- Covers the battery and electronics bay of an outdoor electric carrier, against rain from above.
- Datum: centre of the bay, x across, y along. The side walls end in flanges, flat from x ±277 to ±302 and then bent down to the walls' outer faces at x ±312; the end frames' top edges lie at y ±560 to ±565.
- M5 threads in the flanges at x ±287, y ±210 and ±520.
- A 2 mm rubber strip lies on flanges and edges, and is to be squeezed by a fifth.
- Three deck tubes, 50 wide, cross at y 0 and ±420 and rest on the lid. With 680 kg on the deck, each presses 1.1 kN over each wall.
- One person lifts it out by hand for service.
- Yearly need: 200.

The deck tubes rest on this lid, so its top must be flat: no ribs, folds or handles. Over the walls it is only squeezed, 1,100 N on about 50 x 20 mm, or 1.1 MPa, so thickness is no question of strength there.

I take 2 mm sheet of 5052-H32, laser-cut and powder coated. At 614 x 1,130 mm it weighs 0.614 x 1.13 x 0.002 x 2,680 = 3.7 kg. The same sheet in steel would weigh nearly 11 kg, awkward for one person reaching over the wheels.

The edges end 5 mm inside the walls' outer faces and flush with the end frames. The corners have a 6 mm radius. The cut edges are drawn square; hands lift the lid by them, so I have them broken by 0.3 mm before coating. Twenty-four 6 mm holes give the M5 screws half a millimetre of play all round, enough for a welded body. All screw heads lie clear of the tubes. Rain can reach the screws' threads, which open into the bay, so the screws go in with fresh thread lock each time, which also seals them.

Along the ends, corner screws alone would miss the squeeze. They are 574 mm apart, and the nearest tube stops 118 mm short of the strip. Even soft cellular rubber takes about 0.05 MPa for a fifth, or 0.25 N per mm of a 5 mm edge. That would lift the sheet by 0.25 x 118^3 / (3 x 70,000 x 2^3 / 12) = 2.9 mm, where only 0.4 mm is to be squeezed. So each end has four more holes, at x ±57 and ±172, y ±550. Under them I ask the end frames' designer for welded tabs, 20 x 20 x 5 mm with M5 threads, flush with the frames' top edges. The strip's designer is asked for soft cellular rubber along the ends that also covers the tabs, with an M6 washer, 1.6 mm thick, let into it round each screw as a stop. Between screws 115 mm apart, the sheet's edge then bows by less than 0.1 mm.

Along the sides, screws at y ±210 and ±520 alone would miss the squeeze too. A strip as wide as the flange, 25 mm, pushes with 0.05 x 25 = 1.25 N per mm, and between screw and tube the sheet would be free for 185 mm. Taken as a bar 30 mm wide, held at both ends, its edge would bow by 1.25 x 185^4 / (384 x 70,000 x 30 x 2^3 / 12) = 2.7 mm. So each side has four more holes, at x ±287, y ±105 and ±315, and I ask the walls' designer for M5 threads in the flange under them. The strip's designer is asked for soft cellular rubber there too, only 5 mm wide, from x ±277 to ±282, and beside it, out to x ±302, for an aluminium packing on each flange, 20 mm wide and 1.6 mm thick, with holes for the screws. It stops the lid at the right squeeze and carries the tubes, whose 1,100 / (50 x 20) = 1.1 MPa would flatten soft rubber. The sheet is then free for 105 mm at most, and bows by 0.25 x 105^4 / (384 x 70,000 x 30 x 2^3 / 12) = 0.06 mm.

CAD program (CadQuery, mm):

```python
"""Body lid. x and y run from the centre of the bay; z = 0 is the ground, and the lid's underside lies at z = 523."""

import cadquery as cq

PLATE = 5
THIN = 2
WALL_X = 312
LID_Z = 523
BODY_END = 565
INNER_X = WALL_X - PLATE
CLEAR = {3: 3.4, 4: 4.5, 5: 5.5, 6: 6.6, 8: 9, 10: 11, 12: 13.5, 16: 16.5}
SIDES = (1, -1)

LID_SCREWS = [(i * (INNER_X - 20), y) for i in SIDES for y in (-520, -315, -210, -105, 105, 210, 315, 520)]
END_SCREWS = [(x, j * (BODY_END - 15)) for j in SIDES for x in (-172, -57, 57, 172)]  # into tabs on the end frames

lid = (
    cq.Workplane("XY", origin=(0, 0, LID_Z))
    .rect(2 * INNER_X, 2 * BODY_END)
    .extrude(THIN)
    .edges("|Z")
    .fillet(6)  # its cut edges are drawn square, and broken by 0.3 before coating
)
screw_holes = (
    cq.Workplane("XY", origin=(0, 0, LID_Z))
    .pushPoints(LID_SCREWS + END_SCREWS)
    .circle((CLEAR[5] + 0.5) / 2)
    .extrude(THIN)
)

result = lid.cut(screw_holes)
```
